A servo coupling needs a flexible member between its two aluminium hubs. It passes all the torque and takes up the shaft errors. Take the first hub's inner face as zero; the second hub's face is at 21.7 mm.

- Each hub has a ring groove 35.1 mm outside, 32.9 mm inside and 3 mm deep, for an epoxy joint.
- A 20 mm shaft reaches 5.45 mm past the first face. Its key's corners lie at 12.86 mm radius.
- Swing no more than 43 mm diameter.
- Torque: 28 N·m static, 14 running, 7 reversing.
- Movement: 3 degrees, 0.38 mm sideways and 0.76 mm either way along the axis, together.
- Torsional stiffness at least 35 N·m per degree; side stiffness at most 150 N/mm.
- -20 to 80 °C, dry, unlubricated. We need 2,000 a year.

The key's corners set the inside at 26 mm, with only 0.14 mm to spare. I keep the outside at 38 mm, a ratio of 1.46, to limit thinning at the crests.

Torque needs wall section: 0.5 mm gives 28,000 / (2π x 13.25² x 0.5) = 51 MPa of shear at the root. Bending needs thin metal, so the wall is five plies of 0.1 mm, 25 times softer in bending than one solid wall.

Seven roots at 3.1 mm pitch fill the space between the hubs. The folds have 1.05 mm gaps, and the worst closes by about 0.54 mm with all movements together.

The plies are nested 304 stainless tubes, hydroformed together; rolling then rounds the folds and forms a 35 mm cuff at each end. Epoxy covers the faces of only the outer and inner plies, so 24 flutes, 0.5 mm deep at the cuff's edge, key the whole stack together. Fatigue life under combined offset and tilt still needs a test.

The model, in build123d:

```python
"""Bellows."""

from build123d import *

OUTER_D = 38
FOLDS = 7  # roots
FOLD_PITCH = 3.1
FOLD_R = 0.7  # of crests and roots, in the middle of the wall
BELLOWS_L = FOLDS * FOLD_PITCH  # between the hubs
BELLOWS_ID = 26  # clears the key of the large shaft
PLIES, PLY = 5, 0.1
WALL = PLIES * PLY
CUFF_D = 35
CUFF_L = 3
FLUTES, FLUTE_R, FLUTE_DEPTH = 24, 1.5, 0.5
FLUTE_SLOPE = 10  # degrees
DOWN = (Align.CENTER, Align.CENTER, Align.MAX)

# The plies are drawn as one wall
root, crest, cuff = (BELLOWS_ID + WALL) / 2, (OUTER_D - WALL) / 2, (CUFF_D - WALL) / 2
radii = [cuff, *[root, crest] * (FOLDS - 1), root, cuff]
heights = [-CUFF_L, *[(k + 0.5) * FOLD_PITCH / 2 for k in range(2 * FOLDS)], BELLOWS_L + CUFF_L]
flute = Location((CUFF_D / 2 - FLUTE_DEPTH, 0, -CUFF_L), (0, FLUTE_SLOPE, 0)) * Pos(FLUTE_R, 0, CUFF_L / 2)
flutes = [place * flute for place in PolarLocations(0, FLUTES)]
with BuildPart() as bellows:
    # Half of the wall, from the edge of one cuff to the middle root
    with BuildSketch(Plane.XZ):
        with BuildLine():
            FilletPolyline([(r, z) for k, r in enumerate(radii) for z in heights[k:k + 2]], radius=FOLD_R)
            offset(amount=WALL / 2)
        make_face()
        with Locations((0, -CUFF_L)):
            Rectangle(OUTER_D, CUFF_L + BELLOWS_L / 2, align=Align.MIN, mode=Mode.INTERSECT)
    revolve(axis=Axis.Z)

    # Flutes: ridges inside the cuff, hollows outside
    with BuildPart():
        with Locations(flutes):
            Cylinder(FLUTE_R + WALL, 1.5 * CUFF_L)
        Cylinder(cuff, CUFF_L, align=DOWN, mode=Mode.INTERSECT)
    with Locations(flutes):
        Cylinder(FLUTE_R, 1.5 * CUFF_L, mode=Mode.SUBTRACT)
    mirror(about=Plane.XY.offset(BELLOWS_L / 2))

result = bellows.part
```
